Three of these hold down a round sensor carrier, 15,000 pieces a year, each under an M3 screw whose centre lies 43.5 mm from the carrier's axis. The carrier's rim ends at a radius of 39 mm and stands 0.1 mm proud of the 9 mm boss round the screw; its body rises behind the rim at a radius of 36 mm. A technician must be able to loosen the screws, turn the carrier by a few degrees, or lift it out past the clamps without removing any screw, in a dry, warm space inside a motor.

A disc with one flat does both jobs, gripping and letting go. It is 14 mm in diameter, so its round edge reaches in to a radius of 36.5 mm: it covers 2.5 mm of the rim and stays 0.5 mm clear of the body. The flat lies 4 mm from the screw. Turned a quarter so that the flat faces the carrier, the clamp ends at 39.5 mm, and the rim passes with 0.5 mm to spare.

Because the rim stands proud, the clamp tilts slightly onto it, and the screw's force goes where it is wanted.

Plain DC01 sheet, 1.5 mm thick, is enough for an M3 screw. Hole and outline are stamped in one stroke, so the flat's distance from the hole doesn't vary. The hole is 3.4 mm, the flat's corners are rounded by 1 mm, and zinc keeps off rust.

The part in CadQuery (millimetres):

```python
"""Carrier clamp. A quarter turn frees the carrier past its flat."""

import math

import cadquery as cq

CLEAR = {2.5: 2.9, 3: 3.4, 4: 4.5, 6: 6.6}
CLAMP_D = 14
CLAMP_FLAT = 4
CLAMP_T = 1.5
FEEDBACK_SCREW = 3

half_flat = math.sqrt((CLAMP_D / 2) ** 2 - CLAMP_FLAT**2)

clamp = (
    cq.Workplane("XY")
    .moveTo(CLAMP_FLAT, half_flat)
    .threePointArc((-CLAMP_D / 2, 0), (CLAMP_FLAT, -half_flat))
    .close()
    .extrude(CLAMP_T)
    .edges("|Z")
    .fillet(1)
    .faces(">Z")
    .workplane(origin=(0, 0, 0))
    .hole(CLEAR[FEEDBACK_SCREW])
)

result = clamp
```
